A sensor housing on a robot's deck wraps round a fixed upright sleeve, 44 mm across, and is split through the sleeve's axis so that the sensor can be put in. This is the half without the sensor. Heights are from the seat on which the housing stands, a shallow well that reaches 30 mm behind the axis and 30 mm to each side.

At the split the other half is 66 mm wide from 8 to 54 mm up, its top and bottom edges rounded to 8 mm, with a foot 54 mm wide below. It has pilot holes for 2.9 mm tapping screws at 31 mm up, 27 mm to each side. The sleeve ends at 54 mm, and a collar turns just above, at 55 mm. The half carries no load but knocks and drips, and it is seen from all sides. 50 are wanted a year.

The outline has to carry on from the other half, so this one is 66 mm wide and 46 mm high over an 8 mm foot. It needs only enough depth to cover the sleeve. The bore is 44.6 mm, 0.3 mm clear all round, and a body 25 mm deep would have 2.7 mm of wall behind it. But the 8 mm rounding of the top edge is deeper than that wall and would break into the bore: it would bare the sleeve's top 2 mm over a width of 29 mm, and leave a sharp, thin edge. So the body is 32 mm deep, which keeps a flat rim of 1.7 mm behind the bore, and the top ends level with the sleeve all round, 1 mm under the turning collar. The foot has no such rounding, and is 25 mm deep to stand inside the well.

Beside the bore the body stays solid, which gives the screws their seats. Each has a 3.3 mm hole through 5 mm of material, and a 6.2 mm bore from the back sinks its head out of sight. The upright corners are rounded to 14 mm, and the top and bottom edges to 8 mm, so knocks glance off.

At 50 a year a mould doesn't pay. I print it in PA12 powder, then fill and paint it to match the other half.

The model, in CadQuery:

```python
"""Block rear. Z is up and the sleeve's axis is x = y = 0, with +X to the rear; the seat is at z = 343."""

import cadquery as cq

TAPPING_CLEAR = 3.3
DECK_Z = 336
PANEL_H = 2
DECK_TOP = DECK_Z + PANEL_H
CARTRIDGE_D = 44
DECK_PLATE_T = 6.2
DECK_WELL = (-54, 30, 30, 2)
DECK_GASKET_GAP = 0.8
BLOCK, BLOCK_R, BLOCK_FOOT = (-58, 32, 33, 351, 397), 11, (-44, 25, 27)  # at the rear the body is deeper than the foot, to keep the top edge's rounding out of the bore
BLOCK_SCREW_Y = 27

DECK_PLATE_LOW = DECK_TOP + DECK_GASKET_GAP
DECK_PLATE_TOP = DECK_PLATE_LOW + DECK_PLATE_T
BLOCK_Z, BLOCK_FOOT_Z = (BLOCK[3] + BLOCK[4]) / 2, DECK_PLATE_TOP - DECK_WELL[3]

rear, half, low, top = BLOCK[1:]
foot_rear, foot_half = BLOCK_FOOT[1:]

body = (
    cq.Workplane("XY", origin=(0, 0, low))
    .box(rear, 2 * half, top - low, centered=(False, True, False))
    .edges("|Z and >X")
    .fillet(BLOCK_R + 3)
    .faces("<Z or >Z")
    .edges("not <X")
    .fillet(BLOCK_R - 3)
)

foot = (
    cq.Workplane("XY", origin=(0, 0, BLOCK_FOOT_Z))
    .box(foot_rear, 2 * foot_half, low + 6 - BLOCK_FOOT_Z, centered=(False, True, False))
    .edges("|Z and >X")
    .fillet(16)
)

bore = cq.Workplane("XY").circle((CARTRIDGE_D + 0.6) / 2).extrude(top)

BLOCK_SCREWS = [(way * BLOCK_SCREW_Y, BLOCK_Z) for way in (-1, 1)]
screw_seats = cq.Workplane("YZ", origin=(5, 0, 0)).pushPoints(BLOCK_SCREWS)

result = (
    body.union(foot)
    .cut(bore)
    .cut(screw_seats.circle(TAPPING_CLEAR / 2).extrude(-6))
    .cut(screw_seats.circle(6.2 / 2).extrude(30, combine=False))
)
```
